Job: close the front of a drone's body between its two centre plates, while letting air through to the speed controller behind. 150 a year.

Datum: body centre, top of the lower plate; x right, y aft. The upper plate is 12 mm above. The plates' front edge is at y = -35.3 for 7.3 mm each side of the centre, then steps forward to y = -39.5 from x = ±12 outward.

On each side stands a printed block. It has a round boss of 4.1 mm radius at (±15.55, -35.46), and behind that a neck 7.6 mm wide, on a line that runs from (±18, -30.2) inboard and aft at 25° to the x axis, for 9.5 mm. These blocks are already fixed when the wall drops in from above.

The plates clamp other parts, so the wall must not hold them apart. It should need no screws and must not rattle.

With no load but a knock from grass, this is a PETG print, made upright.

The front follows the plates' edge, stepping from y = -35.3 to -39.5. In the middle the wall is 5.8 mm thick, enough to stand by itself while the upper plate is fitted. Its ends are hollowed to the outline of the two blocks with 0.2 mm of play, so it drops in from above and their bosses and necks hold it without screws.

It is 11.6 mm high in the 12 mm gap, so its body takes none of the clamping. Two pips, 1.2 mm across and 0.4 mm high, touch the upper plate and stop the rattle.

Four slots, each 2 x 8 mm at 4 mm pitch, pass air through 64 mm². At 2 mm wide their roofs are short bridges that print without support.

The model, in CadQuery:

```python
"""Nose wall. Its ends are hollowed to key round the two front root blocks."""

from math import cos, radians, sin, sqrt, tan
import cadquery as cq

TAKE_UP = 0.4
GAP = 12
NOSE_Y = -35.3
BROW_Y = -39.5
NOSE_HALF = 7.3
FRONT = (18, -30.2, -25)
ROOT_SCREW = 5.8  # to each side of the arm
PRINT_H = GAP - TAKE_UP
PIP_D = 1.2  # pips span the take-up: they keep the wall from rattling, and crush before they can hold the plates apart
WALL_PIPS = [(-8, -33), (8, -33)]
BOSS_R = 4.1
BLOCK_BACK, BLOCK_NECK, NECK_R = -9.5, 3.8, 1.2
WING_TIP = 13.8
WING_ANGLE = 25
DUCT_END, DUCT_SHOULDER, DUCT_LIP, DUCT_HEEL = (9.2, 2.5), (8.4, 7.5), (2.4, 13.7), (-4.4, 8.4)
PRINT_PLAY = 0.2
WALL_T, WALL_WING = 5.8, 13.2
VENT_W, VENT_H, VENT_PITCH = 2, 8, 4


def round_corners(body, corners):
    """Round the upright edges at (x, y, corner radius)."""
    for x, y, radius in corners:
        body = body.edges(cq.selectors.NearestToPointSelector((x, y, PRINT_H / 2))).fillet(radius)
    return body


def root_block():
    lean = radians(WING_ANGLE)
    flank = (BOSS_R * sin(lean), -ROOT_SCREW - BOSS_R * cos(lean))
    tip_x = WING_TIP + 1
    tip_y = flank[1] + (tip_x - flank[0]) * tan(lean)
    neck_x = -sqrt(BOSS_R**2 - (ROOT_SCREW - BLOCK_NECK) ** 2)
    blank = (
        cq.Workplane("XY")
        .moveTo(BLOCK_BACK, -BLOCK_NECK)
        .lineTo(neck_x, -BLOCK_NECK)
        .threePointArc((-BOSS_R, -ROOT_SCREW), flank)
        .lineTo(tip_x, tip_y)
        .lineTo(tip_x, 0)
        .lineTo(DUCT_END[0], 0)
        .lineTo(*DUCT_END)
        .lineTo(*DUCT_SHOULDER)
        .lineTo(*DUCT_LIP)
        .lineTo(*DUCT_HEEL)
        .lineTo(DUCT_HEEL[0], BLOCK_NECK)
        .lineTo(BLOCK_BACK, BLOCK_NECK)
        .close()
        .extrude(PRINT_H)
    )
    return round_corners(blank, [
        (BLOCK_BACK, -BLOCK_NECK, 0.8), (*DUCT_SHOULDER, 1), (*DUCT_LIP, 0.5), (*DUCT_HEEL, 2),
        (DUCT_HEEL[0], BLOCK_NECK, 2.5), (BLOCK_BACK, BLOCK_NECK, 0.8), (neck_x, -BLOCK_NECK, NECK_R),
    ])


def block_room():
    """The room for the right root block, with play, for a print that keys round it."""
    x, y, sweep = FRONT
    return (
        root_block()
        .faces(">Z").wires().toPending()
        .offset2D(PRINT_PLAY)
        .extrude(-PRINT_H, combine=False)
        .rotate((0, 0, 0), (0, 0, 1), sweep)
        .translate((x, y, 0))
    )


back = NOSE_Y + WALL_T
half = [(NOSE_HALF, NOSE_Y), (WALL_WING - 0.6, BROW_Y), (WALL_WING, BROW_Y), (WALL_WING, back - 2.5), (NOSE_HALF + 1, back)]
plan = half + [(-x, y) for x, y in reversed(half)]
wall = cq.Workplane("XY").polyline(plan).close().extrude(PRINT_H)
wall = round_corners(wall, [(NOSE_HALF, NOSE_Y, 2), (-NOSE_HALF, NOSE_Y, 2)])

room = block_room()
wall = wall.cut(room).cut(room.mirror("YZ"))

vents = (
    cq.Workplane("XZ", origin=(0, 0, GAP / 2))
    .rarray(VENT_PITCH, 1, 4, 1)
    .rect(VENT_W, VENT_H)
    .extrude(-BROW_Y)
)
pips = (
    cq.Workplane("XY", origin=(0, 0, PRINT_H))
    .pushPoints(WALL_PIPS)
    .circle(PIP_D / 2)
    .extrude(TAKE_UP)
)

result = wall.cut(vents).union(pips)
```
